Inside a small pulsed solenoid, this fixed piece attracts the plunger and stops it. Measured from the inner face of the yoke's rear wall, which is 2 mm thick with a 7 mm hole, the 10 mm plunger waits with its end at 15.5 mm and must travel 4.5 mm. A return spring, 4 mm outside, must seat at 7 mm. The coil's bore is 10.2 mm, and the piece has to enter through it after the coil is in the yoke. It is pulled toward the plunger with up to 150 N. Dry indoor use, 20,000 a year.

The travel fixes the length: 15.5 − 4.5 = 11 mm from the yoke's wall to the face. The piece is 10 mm in diameter, as large as the 10.2 mm bore lets through, to give the flux the most iron. Low-carbon C10C suits both flux and cold heading, which forms body, tenon and pocket without cutting. It is zinc plated.

A 7 mm tenon passes through the wall and is riveted over behind it. That holds the core without a screw and closes the iron path through the shoulder. The rivet head is 8.6 mm across and 0.7 high; at 150 N its rim sees about 10 MPa in shear.

The pocket for the spring is 4.5 mm wide and 4 deep, which puts the spring's seat at 7 mm. The face around it remains whole and takes the plunger's landing.

CAD program (CadQuery, mm):

```python
"""Small core. It goes in through the coil, and its tenon is riveted into the yoke's back.
Drawn as riveted: it is supplied with a straight tenon, 6.9 across and 3.1 long, which fills the hole and forms the head."""

import cadquery as cq

RIVET_HEAD = 0.7
THIN = 2
SMALL_BACK = -37
SMALL_CORE = -50
SMALL_D = 10
CORE_TENON = 7
SMALL_POCKET = 4.5
SMALL_CORE_POCKET = 4


def tenon(diameter, grip):
    """Passes through a plate under the shoulder at z = 0, and is riveted over."""
    head = diameter / 2 + 0.8
    return [(0, -grip - RIVET_HEAD), (head - 0.2, -grip - RIVET_HEAD), (head, -grip), (diameter / 2, -grip), (diameter / 2, 0)]


def round_piece(*profile):
    """The profile is in (radius, height)."""
    return cq.Workplane("XZ").polyline(profile).close().revolve(360, (0, 0), (0, 1))


long, radius, pocket = SMALL_BACK - THIN - SMALL_CORE, SMALL_D / 2, SMALL_POCKET / 2

result = round_piece(*tenon(CORE_TENON, THIN), (radius, 0), (radius, long - 0.3), (radius - 0.3, long), (pocket, long), (pocket, long - SMALL_CORE_POCKET), (0, long - SMALL_CORE_POCKET))
```
